Inner frame of a hinged fuse-switch carrier with three live 690 V links. Millimetres, shut: X across, Y up from the links' middle, Z from the mounting plate.

- Hinge: 10 mm pins, rear flattened to 7, free at X ±110–119.8; axis Y −107, Z 70. Opens 70°, lifts off only there.
- Open stop: ribs' undersides, Z 70, Y −65 and −59, beyond X ±115.7; 650 N a side, estimated, dropped loaded.
- Outer shell: screws X ±110.5, Y −46, 66; 400 N outward at Y 137, even locked.
- Poles X 0, ±80; clips at Y ±31, 1 mm flanges 35 wide on Z 119.
- Latch roots: 10 × 2.4, 9 deep, Y −66.6.
- Lock slider: Y 83, travel 4.
- Base: phase walls X ±39.2, front Z 108.4; detent windows X ±122.2, Y 25, Z 82.5; corner walls Z 85–88, below Y −100, stand in the arms' gaps when open.
- Base's covers: hoods' front Z 91; screw heads X ±40, Y ±85, to Z 94.5; arc chutes at the poles, Y 53–90, to Z 118.
- Monitor board: Z 155, screws X ±34, Y −34 and 25.5; a sense lead comes from each clip.
- 35 °C; 20,000 a year.

Lifting off at the open stop, and nowhere else, is settled by the hooks. Each has a 10.2 mm bore and a 7.3 mm gap. At 70° the gap lines up with the pin's 7 mm thickness; when shut, the pin stands 10 mm wide across it.

A fall onto the stop loads the arms, which are 4 mm thick. Towards them the side rails' skirts thicken from 2.5 to 4 mm and are 18 mm deep.

The 400 N pull bends the side rails, most at the sprung fingers' gaps, where the skirts are cut. With only a 2.5 mm rib, 12 mm high, across each gap, I estimate 75 MPa, or nearly 100 when locked, against the 72 I allow; 100/72 asks for 1.39 times the modulus. So 4 mm ribs run along the rails' fronts, 15 mm high at the gaps, and beside the links, between the covers' hoods, the skirts reach back to Z 87, 22 mm deep. A rail's section modulus grows from about 260 to 415 mm³ at the gaps and from 395 to 640 at the lower clips, both 1.6 times. 100/1.6 is 63 MPa, so the pull is met on paper. Cross ribs 7.5 mm high flank each frame screw, where the 2.5 mm flange would bend alone. Samples need pull and drop tests.

Injection-moulded PA6-GF30 V0 insulates the live clips and makes hooks, seats and board pillars in one piece. Two sprung fingers reach 1.3 mm into the base's windows and hold the carrier shut.

Phase walls reach back to Z 91.8 and overlap the base's by 16.6 mm against hot gas.

CAD program (CadQuery, mm):

```python
"""Fuse holder."""

import math
import cadquery as cq

WALL, DRAFT, PLAY = 2.5, 0.55, 0.2
COVE, SHUT_OFF = 1.25, 3  # radius of inside corners, and the lean of faces on which a mould's halves shut
SCREW_HOLE = 4.6
PITCH = 80
POLES, BARRIERS, BOTH = (-PITCH, 0, PITCH), (-PITCH / 2, PITCH / 2), (-1, 1)
BLADE_Z = 50
LUG_IN = 31
LUG_H = 10
LUG_Z = BLADE_Z + 60
LUG_ENTRY = 13
HALF_W = 124.7
BASE_H = 88
DECK = 21
RECESS_X = HALF_W - WALL
DETENT_Y = 25
DETENT_Z = 82.5
COVER_SCREW_Y = 85
LAP_X = (39.2, 41.2)
PIVOT_Y, PIVOT_Z, PIN_D, PIN_FLAT, HOOK_R, OPEN = -107, 70, 10, 2, 13, 70
ARM_X = (111.3, 115.3)
THROAT = (17.8, 2.5, 10)  # round end of the gap that clears the corner wall
ARM = [(0, 0), (22, 2.5), (22, 5), (16, 16), (16, 26), (21, 41), (54, 41), (53.5, 25), (51, -10), (36, -35), (19, -48), (5, -48), (-12, -4)]
RIM_Z = 1.5
RIM_R = 8.5
PRONG = 14
STOP_X = (115.7, 118.8)
STOP_LUG = [(38, 0), (49, 0), (47, -10), (44.5, -10), (44.5, -4), (41, -4), (41, -10), (38, -10)]
TOP_END = 164
HOOD_Z = 91
FRAME_TOP = 148.5
CROWN_R = 2450
CROWN_Y = 133
CROWN_Z = 136.4
HEEL = -96.5
HEEL_R = 60
HEEL_Y = HEEL + math.sqrt(HEEL_R**2 - (HOOD_Z - BASE_H) ** 2)
FACE_DROP = 7.3
FRAME_SCREWS = [(s * 110.5, y) for s in BOTH for y in (-46, 66)]
HOLDER_Z, HOLDER_X, RAIL_X, LEDGE_Z, SHELF_Z, SKIRT_Z = 109, 102.3, 120.3, 119, 127.6, 95
BANDS, SHELF_Y, FLANGE_Y = [(-87, -65), (-51.5, -19.5), (19.5, 51)], (74.2, 91.8), -54
HAUNCH_Y, HAUNCH_R, HAUNCH_T = (FLANGE_Y + 0.4, -40, -35), 3, 4
RIB_Y, BELLY_Z = (-52, 73), 87  # the rails' front ribs, and their deeper skirts beside the links, bear the pull on the grip
CLIP_T, CLIP_R, CLIP_X, CLIP_IN, CLIP_Y = 1, 2, 17.5, 11.6, (-9.5, 9)
CLIP_BARB_X, CLIP_BARB_Z = CLIP_X - 0.7, LEDGE_Z + CLIP_T + 0.15
SIGHT_X, ENTRY_X, ENTRIES_Y = 8.6, 11.7, (-15.8, 49.5)  # the lugs' entries are wider behind the holder's face
FINGER = [(RAIL_X - WALL, HOLDER_Z), (RAIL_X, HOLDER_Z), (RAIL_X + 1, DETENT_Z + 2.8), (RECESS_X + 1.3, DETENT_Z + 0.6), (RECESS_X + 1.3, DETENT_Z),
          (RAIL_X + 0.8, DETENT_Z - 3.4), (RAIL_X - 1, DETENT_Z - 3.4)]
BAR_Y = -47
BAR_Z = 121.5
BAR_D = 3
BAR_X = 14
LATCH_T = 2.4
LATCH_TIP = -14
LATCH_Z, PADDLE_X, PADDLE_Y, STEM_X, ROOT_Y, ROOT_H = BAR_Z - LATCH_T / 2, 10, -57, 5, (-67.8, -65.4), 9
GATE_ROOM = 0.8  # at the cross bar's ends, for the vestige of its gate
KNOB_X, KNOB_Y, BOLT_X, BOLT_W, BOLT_T, THROW, NOSE_X = 62, 83, 103.4, 8, 4.4, 4, 34
SEAL_X = 53
SEAL_W = 1.5
BOARD_Z = 155
BOARD_HOLE = 3.2
PILLARS = [(s * 34, y) for s in BOTH for y in (-34, 25.5)]
PILLAR_D, PILLAR_BORE, PILLAR_FLOOR = 10.8, 7, BOARD_Z - 2
LEAD_X, LEAD_Y, LEAD_Z, LEAD_GAP = 24.5, (-28.5, 29), 114, 5
SIDE, END = "YZ", "XZ"


def outline(*points):
    def face(corners):
        return cq.Face.makeFromWires(cq.Wire.makePolygon([cq.Vector(*p) for p in corners], close=True))

    plan = face(points)
    return plan if plan.normalAt().z > 0 else face(points[::-1])


def rect(u0, u1, v0, v1):
    return outline((u0, v0), (u1, v0), (u1, v1), (u0, v1))


def bar(half, v0, v1, u=0):
    return rect(u - half, u + half, v0, v1)


def tile(u, v, wide, high):
    return bar(wide / 2, v - high / 2, v + high / 2, u)


def disc(u, v, d):
    return cq.Face.makeFromWires(cq.Wire.makeCircle(d / 2, cq.Vector(u, v, 0), cq.Vector(0, 0, 1)))


def pad(faces, start, end, plane="XY", draft=DRAFT):
    """Extrudes faces from start to end along the plane's axis; beyond 3 mm they narrow by the draft."""
    way, rise = sum(cq.Plane.named(plane).zDir.toTuple()), cq.Vector(0, 0, abs(end - start))
    base = cq.Workplane(plane).workplane(offset=way * start)
    faces = [f for shape in (faces if isinstance(faces, list) else [faces]) for f in shape.Faces()]
    solids = [cq.Solid.extrudeLinear(f, rise, taper=draft if rise.z > 3 else 0) for f in faces]
    if way * (end - start) < 0:
        solids = [s.mirror("XY") for s in solids]
    return base.newObject([s.moved(base.plane.location) for s in solids])


def flanks(faces, start, end, draft=DRAFT):
    """The same feature on the left and the right side."""
    return pad(faces, -start, -end, SIDE, draft).add(pad(faces, start, end, SIDE, draft))


def at_poles(piece):
    """The same feature at every pole."""
    return cq.Workplane().newObject([s for x in POLES for s in piece.translate((x, 0, 0)).vals()])


def across(face, half=HALF_W):
    return pad(face, -half, half, SIDE, 0)


def cove(piece, where=lambda middle: True, radius=COVE):
    """Rounds the inside corners that a piece has so far; where picks them by their middles."""
    solid, corners = piece.val(), []
    for edge in piece.edges().vals():
        middle = edge.positionAt(0.5)
        if where(middle):
            normals = [face.normalAt(middle) for face in edge.ancestors(solid, "Face").Faces()]
            a, b = normals[0], normals[-1]
            # above one face and below the other there is material only at an inside corner
            if a.cross(b).Length > 0.5 and solid.isInside(middle + (a - b) * 0.01):
                corners.append(edge)
    return piece.newObject(corners).fillet(radius)


def crown(y):
    """How far the carrier's curved front stands out at y."""
    return CROWN_Z - (y - CROWN_Y) ** 2 / (2 * CROWN_R)


def side_view(drop, rim):
    """The carrier from the side, drop under its crown and rim inside its ends."""
    plan = disc(HEEL_Y, BASE_H, 2 * (HEEL_R - rim)).fuse(
        outline((HEEL_Y, HOOD_Z), (FRAME_TOP - rim, HOOD_Z), (FRAME_TOP - rim - 0.6, 150), (HEEL_Y, 150))).clean()
    plan = plan.intersect(bar(TOP_END, HOOD_Z, 150)).clean()
    return plan.intersect(disc(CROWN_Y, CROWN_Z - CROWN_R, 2 * (CROWN_R - drop))).clean()


def lead_slots():
    return [tile(s * LEAD_X, y, 6, 10) for s in BOTH for y in LEAD_Y]


def clip_pockets(grow):
    """Seats of a pole's two clips and its latch."""
    seats = [bar(CLIP_X + PLAY + grow, s * LUG_IN + CLIP_Y[0] - PLAY - grow, s * LUG_IN + CLIP_Y[1] + PLAY + grow) for s in BOTH]
    return seats + [tile(0, BAR_Y, 2 * (BAR_X + max(GATE_ROOM, 0.3 + grow)), BAR_D + 0.6 + 2 * grow), bar(PADDLE_X + 0.5 + grow, BANDS[1][0] - 1, -LUG_IN)]


def phase_walls(half, start, end):
    return [bar(half, start, end, s * (LAP_X[1] - 0.6)) for s in BOTH]


def clip_windows():
    return [bar(CLIP_IN + CLIP_T + CLIP_R, s * LUG_IN + CLIP_Y[0] - PLAY, s * LUG_IN + CLIP_Y[1] + PLAY) for s in BOTH]


def shelf(half, top):
    """The lock slider's shelf, or the room under it; both ends lean."""
    block = pad(bar(half, 0, TOP_END), HOLDER_Z, top)
    return block.intersect(pad(bar(HALF_W, *SHELF_Y), HOLDER_Z, top, draft=SHUT_OFF))


def holder_room():
    """The hollow backs of the cross bands and the shelf."""
    room = pad([bar(HOLDER_X - WALL, a + 2, b - 2) for a, b in BANDS], HOLDER_Z, SHELF_Z)
    return (
        room.intersect(across(side_view(FACE_DROP + WALL, 7)))
        .cut(at_poles(pad(clip_pockets(2.7) + [bar(ENTRY_X + 2, LUG_IN, BANDS[2][1])], SHELF_Z, LEDGE_Z - WALL)))
        .cut(at_poles(pad(bar(STEM_X + 2, ROOT_Y[0] - 2, ROOT_Y[1]), SHELF_Z, HOLDER_Z)))
        .union(shelf(HOLDER_X - 3, SHELF_Z - WALL))
        .cut(pad(phase_walls(1.6, -TOP_END, TOP_END), SHELF_Z, HOLDER_Z))
    )


def holder_entries():
    """Openings behind the clips, which go in from the front, ways in from the back for the grip lugs, windows under the barbs, and the wells of the monitor's screws."""
    entries = at_poles(pad(clip_windows(), HOLDER_Z, LEDGE_Z - WALL))
    entries = entries.union(at_poles(
        pad([tile(s * (CLIP_X - 0.4), k * LUG_IN, 1.8, 9) for s in BOTH for k in BOTH], LEDGE_Z - WALL - 0.5, CLIP_BARB_Z, draft=SHUT_OFF)))
    for s, end, over in zip(BOTH, ENTRIES_Y, (1.5, 4.5)):
        entries = entries.union(at_poles(
            pad(bar(ENTRY_X, s * LUG_IN + CLIP_Y[1] - 1.5, end), HOLDER_Z, LUG_Z + LUG_H + over, draft=SHUT_OFF)))
    entries = entries.intersect(pad(bar(HALF_W, -TOP_END, BANDS[2][1] - 2), HOLDER_Z, SHELF_Z))
    return entries.union(pad([disc(*p, PILLAR_BORE) for p in PILLARS], HOLDER_Z, PILLAR_FLOOR))


def lead_notches():
    """Where the sense leads cross the phase walls.."""
    return pad([wall for y in LEAD_Y for wall in phase_walls(2.5, y + LEAD_GAP / 2 - 2.2, y + LEAD_GAP / 2 + 2.2)], SHELF_Z, LEAD_Z - 1.5, draft=SHUT_OFF)


def when_open(face):
    """An outline on the arm, given from the pivot as it stands at the open stop."""
    return face.moved(cq.Location(cq.Vector(PIVOT_Y, PIVOT_Z, 0), cq.Vector(0, 0, 1), -OPEN))


def arm_outline(ease=0):
    front, back, flare = (PIN_D + PLAY) / 2 + ease, -PIN_FLAT - PLAY - ease, 7
    mouth = outline((0, front), (-6, front), (-PRONG - 1, front + flare), (-PRONG - 1, back - flare), (-6, back), (0, back))
    plate = outline(*ARM).fuse(disc(0, 0, 2 * HOOK_R)).clean().cut(disc(*THROAT)).clean()
    plate = plate.moved(cq.Location(cq.Vector(PIVOT_Y, PIVOT_Z, 0)))
    plate = plate.fuse(when_open(rect(-PRONG, 0, 1 - HOOK_R, 0))).clean()
    return plate.cut(when_open(mouth.fuse(disc(0, 0, 2 * front)).clean())).clean()


def between_arms():
    return pad(bar(ARM_X[0] + 0.9, -TOP_END, TOP_END), DECK, HOLDER_Z)


def haunches():
    """The rails' skirts deepen between the covers' hoods, to bear the pull on the grip, and curve into the arms, to bear the loaded carrier's fall onto its open stop."""
    (root, full, deep), inner, corner = HAUNCH_Y, RAIL_X - WALL, RAIL_X - HAUNCH_T
    edge, low = corner - HAUNCH_R - 1, FLANGE_Y - 1
    plan = outline((edge, low), (RAIL_X, low), (RAIL_X, DETENT_Y - 5), (inner, DETENT_Y - 5), (inner, full), (corner, root), (edge, root))
    bend = cq.Workplane(obj=plan).vertices(cq.selectors.NearestToPointSelector((corner, root, 0)))
    skirt = pad(plan.fillet2D(HAUNCH_R, bend.vals()), HOLDER_Z, BELLY_Z)
    skirt = skirt.cut(across(outline((low - 1, BELLY_Z - 1), (low - 1, HOOD_Z), (full, HOOD_Z), (deep, BELLY_Z - 1))))
    return skirt.union(skirt.mirror("YZ"))


top, bottom = SHELF_Y[1], BANDS[0][0]
barb = [(0, 0), (0, 0.5), (1.1, 2.9), (1.1, 0)]  # a clip's flanges spring in behind it
room = holder_room()

holder = shelf(HOLDER_X, SHELF_Z)
holder = holder.union(pad(
    [bar(HOLDER_X, *y) for y in BANDS] + phase_walls(1.4, bottom, KNOB_Y)
    + [rect(s * (HOLDER_X - 2.8), s * HOLDER_X, bottom, KNOB_Y) for s in BOTH]
    + [bar(SIGHT_X + 2, -LUG_IN, LATCH_TIP + WALL, x) for x in POLES], HOLDER_Z, SHELF_Z))
holder = holder.union(pad([bar(ENTRY_X + 2, -LUG_IN, ENTRIES_Y[0] + 2, x) for x in POLES], HOLDER_Z, LEDGE_Z, draft=SHUT_OFF))
holder = cove(holder, lambda p: p.y < BANDS[2][1] and all(abs(p.x - x) > CLIP_X for x in POLES))  # between the bands
holder = holder.intersect(across(side_view(FACE_DROP, 4.9))).cut(room)
holder = cove(holder, lambda p: room.val().distance(cq.Vertex.makeVertex(p.x, p.y, p.z)) < 0.01)

# an apron, notched for the cover's screws, shuts the lower end to a finger; the phase walls reach back to the hoods
holder = holder.union(pad(
    [bar(ARM_X[0] + 1.5, bottom, bottom + 2)] + [tile(s * LAP_X[1], 0, 1.6, 2 * COVER_SCREW_Y - 11) for s in BOTH], HOLDER_Z, HOOD_Z + 0.8))
holder = holder.cut(pad([bar(5.5, bottom - 1, bottom + 3, x) for x in BARRIERS], HOOD_Z, HOOD_Z + 4.3))
holder = holder.cut(holder_entries()).cut(lead_notches())
holder = holder.cut(at_poles(pad(clip_pockets(0), SHELF_Z, LEDGE_Z)))
holder = holder.cut(at_poles(pad(clip_windows(), SHELF_Z, LEDGE_Z - WALL)))
for y, end in ((-LUG_IN, LATCH_TIP + 0.5), (LUG_IN, LUG_IN + LUG_ENTRY + 2)):
    holder = holder.cut(at_poles(pad(bar(SIGHT_X, y, end), SHELF_Z, HOLDER_Z)))
    barbs = [outline(*[(s * (CLIP_BARB_X + x), CLIP_BARB_Z + z) for x, z in barb]) for s in BOTH]
    holder = holder.union(at_poles(pad(barbs, y - 4, y + 4, END, draft=0)))

# stop for the latch's paddle, and socket for its root
holder = (
    holder.union(at_poles(pad(bar(1.2, PADDLE_Y + 3.5, BANDS[1][0] + 1), HOLDER_Z, LEDGE_Z - 3)))
    .union(at_poles(pad(bar(STEM_X + 2, ROOT_Y[1] - 0.5, ROOT_Y[1] + 2), HOLDER_Z, LATCH_Z)))
    .cut(at_poles(pad(bar(STEM_X + PLAY, ROOT_Y[0] - PLAY, PADDLE_Y), LATCH_Z, LATCH_Z + LATCH_T)))
    .cut(at_poles(pad(bar(STEM_X + 0.15, ROOT_Y[0] - 0.1, ROOT_Y[1] + 0.1), LATCH_Z, LATCH_Z - ROOT_H - 0.3)))
)

# guide ribs, two detent notches and the seal wire's channel for the lock slider
notches = [outline((x - 1.5, SHELF_Z + 0.3), (x, SHELF_Z - 1), (x + 1.5, SHELF_Z + 0.3)) for x in (NOSE_X, NOSE_X + THROW)]
holder = (
    holder.union(pad([tile(KNOB_X, KNOB_Y + s * 6.9, 28, 1.4) for s in BOTH], SHELF_Z, SHELF_Z + 2))
    .cut(pad(notches, KNOB_Y - 5, KNOB_Y + 5, END, draft=0))
    .cut(pad(disc(KNOB_Y, SHELF_Z + 3.5, 10), SEAL_X + THROW - SEAL_W / 2, SEAL_X + THROW + SEAL_W / 2, SIDE))
)

# pillars for the monitor
for x, y in PILLARS:
    holder = holder.union(pad(disc(x, y, PILLAR_D), crown(y) - FACE_DROP - 1, BOARD_Z))
holder = holder.cut(pad([disc(*p, PILLAR_BORE) for p in PILLARS], HOLDER_Z, PILLAR_FLOOR))
holder = holder.cut(pad([disc(*p, BOARD_HOLE) for p in PILLARS] + lead_slots(), LEDGE_Z, BOARD_Z, draft=0))

# hinge arms with their rims and stop lugs, side rails and detent fingers
holder = holder.union(flanks(arm_outline(), ARM_X[0], ARM_X[1], draft=1).cut(between_arms()))
rim = when_open(disc(1, RIM_Z, 2 * RIM_R).fuse(rect(-9, 1, RIM_Z - RIM_R, RIM_Z + RIM_R)).clean())
rim = rim.intersect(arm_outline(0.08)).clean()  # its mouth follows the arm's draft
holder = holder.union(flanks([rim, when_open(outline(*STOP_LUG))], ARM_X[1] - 1, STOP_X[1]))
holder = holder.union(flanks(
    [outline((FLANGE_Y - WALL, HOOD_Z), (FLANGE_Y + 0.1, HOOD_Z), (FLANGE_Y + 0.3, HOLDER_Z + 1), (FLANGE_Y - WALL, HOLDER_Z + 1)),
     rect(bottom + 1, FLANGE_Y, HOOD_Z, HOOD_Z + HAUNCH_T)], ARM_X[1], RAIL_X))
holder = holder.union(pad([rect(s * (HOLDER_X - 1), s * RAIL_X, bottom, top) for s in BOTH], HOLDER_Z, HOLDER_Z + WALL))
holder = holder.union(pad(
    [rect(s * (RAIL_X - WALL), s * RAIL_X, *y) for s in BOTH for y in ((FLANGE_Y, DETENT_Y - 5), (DETENT_Y + 5, top))], HOLDER_Z, SKIRT_Z))
rail_ribs = pad([rect(s * (RAIL_X - HAUNCH_T), s * RAIL_X, *RIB_Y) for s in BOTH], HOLDER_Z + WALL, SHELF_Z)
holder = holder.union(rail_ribs.intersect(across(side_view(FACE_DROP, 4.9))))  # they also bridge the fingers' gaps
holder = holder.union(pad([rect(HOLDER_X - 1, RAIL_X, KNOB_Y + s * 3.5, KNOB_Y + s * 6) for s in BOTH], HOLDER_Z + WALL, SHELF_Z - 4))
holder = cove(holder, lambda p: abs(p.x) > HOLDER_X - 0.5 and p.z > HOOD_Z + 1 and bottom + 3 < p.y < top - 0.5 and abs(p.y - FLANGE_Y) > 1.5)  # along the rails
holder = holder.union(haunches())
holder = holder.union(pad([tile(x, y + k * 6.25, 18, WALL) for x, y in FRAME_SCREWS for k in BOTH], HOLDER_Z + WALL, LEDGE_Z))  # cross ribs beside the frame's screws
holder = holder.cut(pad(
    [disc(*p, SCREW_HOLE) for p in FRAME_SCREWS] + [tile(BOLT_X + (BOLT_W + THROW) / 2, KNOB_Y, BOLT_W + THROW, BOLT_T + 2 * PLAY)], HOLDER_Z, HOLDER_Z + 3))
holder = holder.union(pad([outline(*[(s * x, z) for x, z in FINGER]) for s in BOTH], DETENT_Y - 3, DETENT_Y + 3, END, draft=0))

result = holder
```
